- Drives a toothed belt from a servo motor's shaft. Stations are in mm in front of the motor's mounting face.
- Belt: HTD 8M, 38 teeth, 40 mm between the rims, middle at 59.5.
- Rims: two separate steel rings, bore 88.3, outside 102, 3 mm thick. They must not come off.
- Shaft: 38 mm, plain, ending at 80.
- Clamp bush, entering from the front: flange 81.5 × 12 mm with its back at 71, then a 1:8 cone, 51 mm at the flange and 40 mm long. Eight M6 × 25 screws on a 69 mm circle draw it in, and the flange must not bottom.
- Peak 140 Nm both ways, or 2.9 kN at the teeth. The cone spreads the hub with some hundreds of kilonewtons.
- Runs behind the machine's belt guard; 3,000 a year.

The bush tries to burst the hub, so the pulley is C45 steel, with nearly 19 mm between cone and tooth roots. In front, an 82 mm recess 14 mm deep takes the bush's flange and leaves 2 mm behind it to draw in. Eight M6 threads, 14 mm deep, start from its floor. Behind the cone the bore is 39 mm and clears the shaft, so only the bush locates the pulley.

The blank is turned. The teeth are hobbed: an HTD 8M hob cuts the round grooves and rounds the tips to 0.8 mm radius. It must run out at both ends, which is why the rims are separate. Their seats, at 88.36 mm, lie just under the 88.6 mm tooth roots.

The rims are pressed on 0.06 mm tight, and a 0.5 mm lip is rolled over each. A waist 7.5 mm wide behind the rear rim gives the roller access. An 88 mm hub follows it towards the motor.

The model, in FreeCAD:

```python
"""Pulley. z = 0 is the hub's rear end, 4.5 in front of the motor's mounting face; Z points away from the motor."""

import FreeCAD as App
import Part
from FreeCAD import Vector
from math import acos, cos, pi, radians, sin

PITCH = {3: 0.5, 4: 0.7, 5: 0.8, 6: 1, 8: 1.25, 12: 1.75}
TAP_DRILL = {3: 2.5, 4: 3.3, 5: 4.2, 6: 5, 8: 6.8, 12: 10.2}
END_D = 38
TEETH, BELT_PITCH, GROOVE_DEPTH, GROOVE_R, TIP_R = 38, 8, 3.4, 2.65, 0.8
TIP_D = TEETH * BELT_PITCH / radians(180) - 1.37
GROOVE_AT = TIP_D / 2 - GROOVE_DEPTH + GROOVE_R
HUB_D = 88
HUB_L = 24
WAIST_D = 80
WAIST_L = 7.5
BELT_W = 40
RIM_T, RIM_BORE, RIM_FIT = 3, 88.3, 0.06
STAKE = 0.5  # the lip that is rolled over each rim
TEETH_FROM = HUB_L + WAIST_L + STAKE + RIM_T
PULLEY_L = TEETH_FROM + BELT_W + RIM_T + STAKE
CLAMP_D = 81.5
CLAMP_R = 34.5
CLAMP_SCREWS = 8
CLAMP_T, CLAMP_GAP, CLAMP_TAP = 12, 2, 14
CONE_D = 51
CONE_L = 40
CONE_TAPER = 1 / 8
ORIGIN = Vector(0, 0, 0)
AXIS = Vector(0, 0, 1)


def turned(points):
    """A round piece from half its section, as (radius, z)."""
    corners = [Vector(r, 0, z) for r, z in points]
    return Part.Face(Part.makePolygon(corners + corners[:1])).revolve(ORIGIN, AXIS, 360)


def drilled(d, depth):
    return Part.makeCylinder(d / 2, depth, ORIGIN, Vector(0, 0, -1))


def tapped(size, depth):
    return drilled(size, depth).fuse(drilled(TAP_DRILL[size], depth + 2.5 * PITCH[size]))


def tube(bore, outside, length):
    return Part.makeCylinder(outside / 2, length).cut(Part.makeCylinder(bore / 2, length))


RECESS_Z = PULLEY_L - CLAMP_T - CLAMP_GAP
RIM_SEAT_R = (RIM_BORE + RIM_FIT) / 2
PULLEY_OUTSIDE = [(0, 0), (HUB_D / 2 - 1, 0), (HUB_D / 2, 1), (HUB_D / 2, HUB_L), (WAIST_D / 2, HUB_L), (WAIST_D / 2, HUB_L + WAIST_L),
                  (RIM_SEAT_R, HUB_L + WAIST_L), (RIM_SEAT_R, PULLEY_L), (0, PULLEY_L)]
PULLEY_INSIDE = [(0, PULLEY_L), (CLAMP_D / 2 + 0.25, PULLEY_L), (CLAMP_D / 2 + 0.25, RECESS_Z), ((CONE_D - CLAMP_GAP * CONE_TAPER) / 2, RECESS_Z),
                 ((CONE_D - (CONE_L + 3) * CONE_TAPER) / 2, PULLEY_L - CLAMP_T - CONE_L - 3), (END_D / 2 + 0.5, PULLEY_L - CLAMP_T - CONE_L - 3),
                 (END_D / 2 + 0.5, 0), (0, 0)]


def pulley_teeth():
    """HTD 8M: round grooves between rounded tips."""
    # the tip rounding touches the tip circle from inside and the groove from outside
    centre_r = TIP_D / 2 - TIP_R
    angle = acos((centre_r**2 + GROOVE_AT**2 - (GROOVE_R + TIP_R)**2) / (2 * centre_r * GROOVE_AT))
    outward = Vector(cos(angle), sin(angle), 0)
    centre = outward * centre_r
    to_groove = (Vector(GROOVE_AT, 0, 0) - centre).normalize()

    low = centre + to_groove * TIP_R
    middle = centre + (outward + to_groove).normalize() * TIP_R
    high = outward * (TIP_D / 2)
    low_2, middle_2, high_2 = [Vector(p.x, -p.y, 0) for p in (low, middle, high)]

    # the tip runs on to the next groove
    half = pi / TEETH
    tip_middle = Vector(cos(half), sin(half), 0) * (TIP_D / 2)
    tip_end = Vector(cos(2 * half - angle), sin(2 * half - angle), 0) * (TIP_D / 2)

    tooth = [
        Part.Arc(high_2, middle_2, low_2).toShape(),
        Part.Arc(low_2, Vector(GROOVE_AT - GROOVE_R, 0, 0), low).toShape(),
        Part.Arc(low, middle, high).toShape(),
        Part.Arc(high, tip_middle, tip_end).toShape(),
    ]
    edges = [e.rotated(ORIGIN, AXIS, i * 360 / TEETH) for i in range(TEETH) for e in tooth]
    return Part.Face(Part.Wire(edges))


def pulley_blank():
    """The pulley before its rims are staked."""
    teeth = pulley_teeth().extrude(Vector(0, 0, BELT_W)).translated(Vector(0, 0, TEETH_FROM))
    pulley = turned(PULLEY_OUTSIDE).fuse(teeth).cut(turned(PULLEY_INSIDE))
    screw = tapped(6, CLAMP_TAP).translated(Vector(CLAMP_R, 0, RECESS_Z))
    return pulley.cut([screw.rotated(ORIGIN, AXIS, i * 360 / CLAMP_SCREWS) for i in range(CLAMP_SCREWS)])


stake = tube(RIM_BORE - 1, RIM_BORE + 2 * STAKE, STAKE)
pulley = pulley_blank().multiFuse([stake.translated(Vector(0, 0, z)) for z in (HUB_L + WAIST_L, PULLEY_L - STAKE)])

result = pulley.removeSplitter()
Part.show(result)
```
